- End cap of a tablet holder under a multirotor. Technicians take it off by hand to slide the tablet out.
- Datum: tablet centre; y along the slide, z toward the screen, mm.
- Tablet: 196 long, 120 wide, 15 thick, 370 g. Its end is at y = 98.
- The holder ends at y = 95 in a flat oval, 130 wide and about 38 high, with walls of 1.2.
- M3 threaded inserts in that end face at x = -35 and 12, z = -12.6.
- Thumb screws: M3 x 10, with a collar 6 in diameter and 5 long under the head.
- A foam pad, 44 x 15 x 5, centred at x = -11.5, has to press on the tablet's end, squeezed by about 30%.
- Load: 3.6 N if the aircraft lies on its side.
- Dry weather; 10 a year.

Hand removal and a soft end stop shape this part. It is sintered PA12, which gives the hollow oval and its inner ribs without a mould.

The cap continues the holder's oval for 10 mm and closes it with a 1.2 mm wall and rounded edges. The tablet projects 3 mm past the joint, so the cap has a recess for it, level with the tablet's underside and at least 0.6 mm clear above it, at its end and round its corners. Behind that a solid seat at y = 101.5 takes the pad. It leaves 3.5 mm for 5 mm of foam, which is the 30% squeeze, so the tablet is held without rattle and length tolerances are taken up.

Two solid bosses carry the thumb screws. The collars sit in counterbores 6.6 mm wide and 4 mm deep, which leaves 6 mm of nylon under them and 4 mm of thread for the inserts. The heads stand 1 mm proud, free to turn by hand.

The part in CadQuery (millimetres):

```python
"""Cradle cap."""

import cadquery as cq

PRINTED_M3 = 3.5
PRINT_PLAY = 0.3
TABLET = (120, 196, 15)
TABLET_R = 12
CRADLE_W, CRADLE_WALL, CRADLE_EDGE, CAP_Y = 130, 1.2, 8, 95
CRADLE_ROWS = [(0, 34), (35, 35), (70, 37.5), (105, 38)]  # y, thickness
RAIL_XS, RIB_YS, RAIL_T, CAP_SCREW_Z = (-35, 12), (-91, -70, 0, 70, 96), 1.5, -12.6
CAP_BOSS, CAP_CBORE, CAP_CBORE_H = (9, 28, 16), 6.6, 4
TABLET_PAD, TABLET_PAD_SQUEEZE = (44, 15, 5), 0.3  # between the rails
TABLET_PAD_Y = TABLET[1] / 2 + (1 - TABLET_PAD_SQUEEZE) * TABLET_PAD[2]
BAY_X = sum(RAIL_XS) / 2


def pillow(inset):
    """The cradle's body round the tablet, in the tablet's frame."""
    rows = [(-y, thick) for y, thick in CRADLE_ROWS[:0:-1]] + CRADLE_ROWS
    sections = [
        cq.Workplane("XZ")
        .workplane(offset=y * (1 - inset / CRADLE_ROWS[-1][0]))
        .slot2D(CRADLE_W - 2 * inset, thick - 2 * inset)
        .val()
        for y, thick in rows
    ]
    body = cq.Workplane(obj=cq.Solid.makeLoft(sections))
    return body.faces("<Y or >Y").edges().fillet(CRADLE_EDGE - inset)


def pillow_room():
    """What is hollow in the body: all but its rails, ribs and screw bosses."""
    rails = (
        cq.Workplane("XY")
        .pushPoints([(x, 0) for x in RAIL_XS])
        .box(RAIL_T, 2 * TABLET[1], CRADLE_W)
    )
    ribs = (
        cq.Workplane("XY")
        .pushPoints([(0, y) for y in RIB_YS])
        .box(2 * CRADLE_W, RAIL_T, CRADLE_W)
    )
    bosses = (
        cq.Workplane("XY", origin=(0, CAP_Y, CAP_SCREW_Z - 4))
        .pushPoints([(x, 0) for x in RAIL_XS])
        .box(*CAP_BOSS)
    )
    # seat of the pad
    seat = cq.Workplane("ZX", origin=(BAY_X, TABLET_PAD_Y, 0)).box(
        TABLET_PAD[1], RAIL_XS[1] - RAIL_XS[0], TABLET_PAD[2], centered=(True, True, False)
    )
    # the tablet lies on the lower rails, and the pad presses it against the closed end
    tablet = (
        cq.Workplane("XY", origin=(0, PRINT_PLAY, -TABLET[2] / 2))
        .rect(TABLET[0] + 2 * PRINT_PLAY, TABLET[1] + 2 * PRINT_PLAY)
        .extrude(TABLET[2] + 2 * PRINT_PLAY)
        .edges("|Z")
        .fillet(TABLET_R)
    )
    return pillow(CRADLE_WALL).cut(rails).cut(ribs).cut(bosses).cut(seat).union(tablet)


cap_side = (
    cq.Workplane("ZX", origin=(0, CAP_Y, 0))
    .rect(2 * CRADLE_W, 2 * CRADLE_W)
    .extrude(CRADLE_W)
)

cap = (
    pillow(0)
    .cut(pillow_room())
    .intersect(cap_side)
    .copyWorkplane(cq.Workplane("ZX", origin=(0, CRADLE_ROWS[-1][0], 0)))
    .pushPoints([(CAP_SCREW_Z, x) for x in RAIL_XS])
    .cboreHole(PRINTED_M3, CAP_CBORE, CAP_CBORE_H)
)

result = cap
```
